The upper run of a steel crawler chain needs a small roller to rest on. Design its turning body. Positions are along the axle from the track's middle, outward positive.

The chain's two rails lie from 27 to 62 on either side, 35 mm above the axle. Between them the chain's bushings pass 18 mm higher than the rails' surface.

Inside, two flanged bushes run on a fixed shaft: 32.09 outside, 30 long, with flanges of 38 × 3 that face outward at ±49. At the inner end a metal face seal, 38 × 51 with a rubber ring, meets its fellow at −63.5, and the standing housing starts at −65. At the outer end comes a cap with a 39.9 mm spigot from 59.3 to 66, four M4 screws on a 55 mm circle and an O-ring of 40 × 2.

It carries about 80 kg of chain, with knocks, and is filled with oil. Only 240 a year.

With 240 a year and a light load, a forging die isn't worth its price. I turn the shell from C45 bar, harden the treads and grind the seats.

The treads have a radius of 35 mm. The body runs from −62 to 66, so it covers both rails and leaves 3 mm to the standing housing. Between the rails a rib rises 9 mm and keeps the chain from wandering. With its fillets it is about 46 mm wide at its foot, which leaves nearly 4 mm to each rail, and it stays 9 mm below the bushings.

A 32 mm bore between ±49 takes the two bushes by press fit. Over the bushes that leaves 19 mm of steel under the treads, and over the seal about 7.5 mm. Beyond the bore, 40 mm counterbores make room for the bush flanges.

The inner end forms the seal's housing, with a ramp for the rubber ring behind a retaining lip. The outer end has a shallow recess, 45.4 mm wide and 1.5 deep, for the O-ring, and four M4 threads for the cap.

The part in CadQuery (millimetres):

```python
"""Carrier shell."""

import math
import cadquery as cq

CARRIER_SEAL = 38
SEAL_DEPTH, SEAL_RAMP, SEAL_LIP, SEAL_UNDERCUT = 9, 10, 7.9, 0.4  # the face seal's housing: a ramp behind a retaining lip, which lies so far outside the seal's bore
CARRIER_R = 35
CARRIER_HALF = 66
CARRIER_RIB_R = 44
CARRIER_RIB_HALF = 20
CARRIER_BORE = 32
CARRIER_CUP_D = 40
CARRIER_CUP_AT = 49
CAP_SEAL_D, CAP_SEAL_DEPTH = 45.4, 1.5  # for an O-ring 40 x 2
CAP_PCD = 55
CAP_SCREWS = 4
CARRIER_SEAL_FACE = -63.5
SEAL_GAP = 3
CARRIER_IN = CARRIER_SEAL_FACE + SEAL_GAP / 2


def both_ways(points):
    """A half section and its mirror image across z = 0."""
    return [*points, *[(r, -z) for r, z in reversed(points)]]


def seal_housing(bore, mouth, way):
    """From the mouth to the floor: lead-in, retaining lip, and the ramp that the rubber ring rolls on."""
    lip, lead, land, widest = bore / 2 + SEAL_LIP, 0.6, 1.2, 2.2
    floor = lip + SEAL_UNDERCUT - (SEAL_DEPTH - widest) * math.tan(math.radians(SEAL_RAMP))
    return [(r, mouth + way * depth) for r, depth in ((lip + lead, 0), (lip, lead), (lip, land), (lip + SEAL_UNDERCUT, widest), (floor, SEAL_DEPTH))]


def carrier_shell_section():
    cup, bore, cord = CARRIER_CUP_D / 2, CARRIER_BORE / 2, CARRIER_HALF - CAP_SEAL_DEPTH
    rib = both_ways([(CARRIER_R, -CARRIER_RIB_HALF - 2), (CARRIER_RIB_R, 3 - CARRIER_RIB_HALF)])
    return [
        (CARRIER_R, CARRIER_IN), *rib, (CARRIER_R, CARRIER_HALF),
        (CAP_SEAL_D / 2, CARRIER_HALF), (CAP_SEAL_D / 2, cord), (cup, cord),
        (cup, CARRIER_CUP_AT), (bore, CARRIER_CUP_AT),
        (bore, -CARRIER_CUP_AT), (cup, -CARRIER_CUP_AT), (cup, CARRIER_IN + SEAL_DEPTH),
        *reversed(seal_housing(CARRIER_SEAL, CARRIER_IN, 1)),
    ]


shell = (
    cq.Workplane("XZ")
    .polyline(carrier_shell_section())
    .close()
    .revolve(360, (0, 0, 0), (0, 1, 0))
)

# outer rims, ends of the bore, then the rib
shell = shell.faces("<Z or >Z").edges(cq.selectors.RadiusNthSelector(-1)).chamfer(0.5)
shell = shell.edges(cq.selectors.RadiusNthSelector(0)).chamfer(0.5)
shell = (
    shell.edges("%CIRCLE")
    .filter(lambda e: abs(e.Center().z) < CARRIER_RIB_HALF + 3)
    .fillet(2)
)

result = (
    shell.faces(">Z")
    .workplane(origin=(0, 0, CARRIER_HALF))
    .polarArray(CAP_PCD / 2, 0, 360, CAP_SCREWS)
    .cboreHole(3.3, 4, 9, 12)  # M4
)
```
